The last length of a manipulator's forearm hangs straight down and carries the tool's swivel. It runs between two welded neighbours; heights count upward from the upper face of the lower one.

- Below: a round flange, 160 mm across. Six M10 cap screws with 16 mm heads stand on its 134 mm circle. They are 55 mm long, go in from above and must be reached with a key.
- Above: a steel plate, 120 mm square, from height 300 to 320, which can be bored to suit.
- Load: tool and coil weigh 5.5 kN, and their offset bends the piece by about 1.6 kNm in any direction.
- Two cable mounts with M5 screws at height 185, at 155 and 200 degrees round the axis.
- 40 a year, painted with the forearm.

The bending can come from any side, so a round tube is the natural section. The screws limit its size: their heads reach in to 59 mm from the axis. A 120 mm square section to match the plate would cover them. An 88.9 mm tube leaves 14 mm beside each head for the weld and a key.

With an 8 mm wall the section modulus is 37,800 mm³, so 1.6 kNm gives 42 MPa, and the hanging weight adds 3. In S355 that leaves room for shocks and for the welds at both ends.

I saw it to 320 mm. It stands on the flange and runs through the whole thickness of the upper plate, which holds it upright for welding. Two M5 threads, each through one wall only, take the cable mounts.

The model, in build123d:

```python
"""Drop tube."""

import math
from build123d import *

DROP = 622
DROP_D = 88.9
DROP_WALL = 8
WRIST_Z = -957
TUBE_TIE_Z = 200
TUBE_TIES = (155, 200)
WRIST_T = 15
UP = (Align.CENTER, Align.CENTER, Align.MIN)
CUT = Mode.SUBTRACT


def sin(angle):
    return math.sin(math.radians(angle))


def cos(angle):
    return math.cos(math.radians(angle))


def polar(radius, angle):
    return radius * cos(angle), radius * sin(angle)


def peg(diameter, at, way, length, mode=Mode.ADD):
    add(Solid.make_cylinder(diameter / 2, length, Plane(Vector(*at), z_dir=way)), mode=mode)


def drill(diameter, spots, depth, face=Plane.XY):
    """Plain holes from a plane along its normal."""
    add([Solid.make_cylinder(diameter / 2, depth, face.shift_origin(face.from_local_coords(spot))) for spot in spots], mode=CUT)


def disc(diameter, bore, thickness, holes=()):
    with BuildPart() as piece:
        Cylinder(diameter / 2, thickness, align=UP)
        if bore:
            Hole(bore / 2)
        for size, spots in holes:
            drill(size, spots, thickness)
    return piece.part


with BuildPart() as piece:
    add(disc(DROP_D, DROP_D - 2 * DROP_WALL, -WRIST_Z - WRIST_T - DROP))
    for angle in TUBE_TIES:
        peg(5, (0, 0, TUBE_TIE_Z - WRIST_T), Vector(*polar(1, angle)), DROP_D, CUT)

result = piece.part
```
